Behind a spreader's hopper, a rod comes down steeply from the handle while the gate slides level. This piece turns one motion into the other. Datum: its pivot.

- Pivot: a shoulder screw, 8 mm in diameter with a 3 mm long shoulder, fixed to the frame.
- Rod's pin: 48 mm from the pivot.
- Link's pin: 82 mm from the pivot, 42° round from the rod's pin.
- Both of these pins are M6 shoulder screws that are clamped to this piece with nuts; the rod's and link's ends turn on them.
- It swings 30°.
- Hardest case, with the gate jammed: 350 N from the rod and 200 N at the link.
- It gets wet with brine and dusted with salt. 20,000 a year.

All three pins are parallel and close together, so a flat plate can join them. I fill the triangle between them instead of cutting two arms. The rod's force then reaches the link through a web about 54 mm deep, at less than 10 MPa, and a solid outline is also the simplest to stamp.

The edge runs 11 mm outside the three centres, which gives round corners and leaves about 7 mm of metal round the widest hole.

The thickness follows from the pivot. Its shoulder is 3 mm long, so 2.5 mm sheet turns with 0.5 mm of play when the screw is tight. The pivot hole is 8.2 mm, to run on the 8 mm shoulder. The other two are 6.2 mm, close on the M6 threads, because those screws are clamped and must not shift.

With stresses this low, S235 is enough. Salt is the real threat, so it is tumbled and plated with 25 µm of zinc.

The part in OpenSCAD (millimetres):

```openscad
// Bell crank. Drawn about its own pivot.

$fn = 96;

// running on 8, and clamped by a shoulder screw
PIVOT_HOLE = 8.2;
SCREW_HOLE = 6.2;
BELL_EDGE = 11;
ROD_ARM = 48;
ROD_ARM_ANGLE = -136;
LINK_ARM = 82;
LINK_ARM_ANGLE = -94;
LINK_T = 2.5;

// An [x, y] place on the plate, so far from point toward the front (-x), rising at angle.
function ahead(point, length, angle) = point + length * [-cos(angle), sin(angle)];

eyes = [ahead([0, 0], LINK_ARM, LINK_ARM_ANGLE), ahead([0, 0], ROD_ARM, ROD_ARM_ANGLE)];

module crank() {
    linear_extrude(height = LINK_T)
        difference() {
            offset(r = BELL_EDGE)
                polygon([[0, 0], eyes[0], eyes[1]]);
            circle(d = PIVOT_HOLE);
            for (eye = eyes)
                translate(eye)
                    circle(d = SCREW_HOLE);
        }
}

crank();
```
